- Job: carry a replaceable track sprocket on the end of a drive shaft, and clamp the bearing behind it. Datum z = 0 is the bearing's outer face, positive outward.
- Shaft: 25 mm, with an 8 × 7 × 32 key that stands 3 mm out, centred at z = 20. It has a 1.5 mm fillet at z = 0 and ends at z = 39, with an M8 thread for a 30 mm washer.
- Bearing: inner ring 30 bore, about 40 outside. Only this ring may be touched.
- The bearing's fixed carrier, 74 in diameter, stands out to z = 1.
- Sprocket: 15 thick, bore 44.3, inner face at z = 14.5, with four 9 mm holes on a 62 mm circle.
- The track's guide horns pass at a radius of 52.
- Torque 130 N m peak; track pull 3.7 kN.
- Mud, water and grit.
- 600 needed a year.

The hub has three jobs along 40 mm: press on the bearing, carry the sprocket and take the torque. It is turned from C45 in one piece, with a broached keyway.

A 39 mm boss touches only the inner ring. It is 2.5 mm high, which leaves 1.5 mm between the flange and the carrier's nose. The flange is 80 mm across, inside the horns' radius of 52, and 12 mm thick for four M8 threads. A 44 mm spigot centres the sprocket, so the screws only clamp.

The key's straight length is 24 mm. Peak torque presses on it with 130 / 0.0125 = 10,400 N, or 10,400 / (24 × 3) = 144 MPa, which C45 bears.

The bore opens by 2 mm at the bearing's end to clear the shaft's fillet. The hub ends at z = 40, 1 mm past the shaft, so the end washer pulls hub and inner ring tight. Powder coat covers the outside, with the fits masked.

The part in CadQuery (millimetres):

```python
"""Sprocket hub."""

import math
import cadquery as cq

TRACK_Y = 487
SPROCKET_T = 15
HUB_D, HUB_L, HUB_Y, HUB_FLANGE_D, HUB_FLANGE_T, HUB_PCD = 44, 40, 465, 80, 12, 62
HUB_BOSS_D = 39
HUB_SEAT = TRACK_Y - SPROCKET_T / 2 - HUB_Y
SHAFT_D = 25
SHAFT_FILLET = 1.5


def polar(r, angle, x=0, y=0):
    return x + r * math.cos(math.radians(angle)), y + r * math.sin(math.radians(angle))


def square(pcd, x=0, y=0):
    """Four holes on a pitch circle."""
    return [polar(pcd / 2, angle, x, y) for angle in (45, 135, 225, 315)]


def half_section(*points):
    """The (r, z) outline of a round piece, to be revolved about z."""
    return cq.Workplane("XZ").polyline(points).close()


def hub_keyway(bore, width, depth, low, high):
    """A broached keyway on the +x side of a bore."""
    return (
        cq.Workplane("XY", origin=(0, 0, low))
        .box(bore / 2 + depth, width, high - low, centered=(False, True, False))
    )


bore, flange, lead = SHAFT_D / 2, HUB_SEAT - HUB_FLANGE_T, SHAFT_FILLET + 0.5
hub = half_section(
    (bore + lead, 0),
    (HUB_BOSS_D / 2 - 0.5, 0),
    (HUB_BOSS_D / 2, 0.5),
    (HUB_BOSS_D / 2, flange),
    (HUB_FLANGE_D / 2, flange),
    (HUB_FLANGE_D / 2, HUB_SEAT),
    (HUB_D / 2, HUB_SEAT),
    (HUB_D / 2, HUB_L - 1),
    (HUB_D / 2 - 1, HUB_L),
    (bore, HUB_L),
    (bore, lead),
).revolve(360, (0, 0, 0), (0, 1, 0))
hub = hub.cut(cq.Workplane("XY").pushPoints(square(HUB_PCD)).circle(8 / 2).extrude(HUB_L))  # M8
hub = hub.cut(hub_keyway(SHAFT_D, 8, 3.3, 0, HUB_L))

result = hub
```
